A gas spring lifts the rear hood of a driverless forklift, and this arm holds the spring's lower end out behind a frame post. The spring's M6 ball stud must sit 120 mm behind the post's flat rear face, with its seat 9 mm outward of the post's inner edge; the post is 51 mm wide there. The ball stands 9 mm off that seat. The spring pushes down on the stud with 250 N, leaning 30° from vertical with the hood shut and 10° with it open. Ballast lies 18 mm inward of the post's inner edge. 120 a year, used indoors.

A flat lug is enough here: S355, 6 mm thick and 30 mm wide, laser cut, with a round end about an M6 thread. Its square end is welded to the post's rear face.

The plate stands upright, so the spring bends it across its 30 mm. With the hood open the vertical part is 246 N, and at 120 mm that makes 30 N·m. On 6 × 30² / 6 = 900 mm³ the stress at the weld is 33 MPa. Lying flat, the same strip would have 180 mm³ and see 164 MPa, and it would wobble.

The spring pushes 12 mm off the plate's middle, which twists the arm with 3 N·m, about 9 MPa. The 6 mm thickness also gives the stud six turns of thread.

CAD program (build123d, mm):

```python
"""Strut arm. The origin is in the stud's hole, on its seat; x runs forward to the post, y up and z inward."""

from build123d import *

STRUT_FOOT = (-900, 550)
STRUT_LUG = (30, 6)
POST_X = (-315, -760)
POST_T = 40
CUT = Mode.SUBTRACT


def holes(points, d):
    """Round holes in the sketch at hand."""
    with Locations(*points):
        Circle(d / 2, mode=CUT)


reach = POST_X[1] - POST_T / 2 - STRUT_FOOT[0]

width, t = STRUT_LUG
with BuildPart() as lug:
    with BuildSketch():
        Circle(width / 2)
        Rectangle(reach, width, align=(Align.MIN, Align.CENTER))
        holes([(0, 0)], 6)
    extrude(amount=t)

result = lug.part
```
